When a 250 A, 690 V AC knife switch opens under load, plates like this one must draw in the arc at each knife end, cut it into short lengths and cool it. They stand in fans of five at 4.5° steps between two insulating cheeks, 24.6 mm apart and 1.2 mm thick, which hold them by slots 1.1 x 3.9 mm centred 59 mm from the shaft axis. The knife pair, 9 mm thick overall, sweeps past out to 51 mm from that axis, and a closed front stands 68.9 mm from it. Sixty go into each switch, so 1,200,000 are needed a year, for dusty indoor air at up to 40 °C.

Steel is needed because it is magnetic: the field of the arc pulls it toward the plate and into the notch. Mild DC01 is also soft enough to stake. At 1.2 million a year the plate is a plain flat blank, 1 mm thick, tumbled and zinc plated against rust.

The V notch lets the knives pass through the plate, so the arc starts between its prongs. The mouth is 15 mm wide, and at the knife tips there is still about 2.2 mm on each side. The notch ends almost 9 mm beyond the tips, which gives the arc somewhere to run.

The plate reaches from 47 to 67 mm from the shaft. At the inner end, 4.5° steps leave 47 x tan 4.5° - 1 = 2.7 mm between neighbours, and the gap widens outward for the gas.

One tab on each side, 3.6 mm wide, passes through the cheek and is spread to 5 mm outside it, so no screws are needed. In its 1.1 mm slot the tab can tilt less than 2°, which keeps the plates apart.

The model, in FreeCAD:

```python
"""Splitter. The origin is midway between the tabs, 59 mm from the shaft axis; Y points away from that axis, X runs parallel to it."""

import FreeCAD as App
import Part
from FreeCAD import Vector

CHUTE_W = 27
BOARD = 1.2
CHUTE_IN = CHUTE_W / 2 - BOARD
SPLITTER_T, SPLITTER_TAB, STAKE_W, STAKE_H = 1, 3.6, 5, 0.5
SPLITTER = [(0, 1, 1.5), (6, -5, 3), (7.5, -12, 1), (CHUTE_IN, -12, 1), (CHUTE_IN, 8, 1)]  # V notch
TAB_END = CHUTE_W / 2 + round(STAKE_H * STAKE_W / SPLITTER_TAB, 1)  # before staking


def whole(half):
    return [*half, *[(-x, y, r) for x, y, r in reversed(half) if x]]


def plate(half, thickness):
    """The plate of a half outline and its mirror image, centred on z = 0."""
    corners = whole(half)
    points = [Vector(x, y, -thickness / 2) for x, y, _ in corners]
    face = Part.Face(Part.makePolygon(points + points[:1]))
    solid = face.extrude(Vector(0, 0, thickness))
    for x, y, r in corners:
        if r:
            corner = [e for e in solid.Edges if e.CenterOfMass.distanceToPoint(Vector(x, y, 0)) < 1e-4]
            solid = solid.makeFillet(r, corner)
    return solid


staked = True

tab_l = BOARD if staked else TAB_END - CHUTE_IN
ends = [Part.makeBox(tab_l, SPLITTER_TAB, SPLITTER_T, Vector(CHUTE_IN, -SPLITTER_TAB / 2, -SPLITTER_T / 2))]
if staked:
    ends.append(Part.makeBox(STAKE_H, STAKE_W, SPLITTER_T, Vector(CHUTE_W / 2, -STAKE_W / 2, -SPLITTER_T / 2)))
ends += [end.mirror(Vector(0, 0, 0), Vector(1, 0, 0)) for end in ends]

splitter = plate(SPLITTER, SPLITTER_T).multiFuse(ends).removeSplitter()

result = splitter
Part.show(result)
```
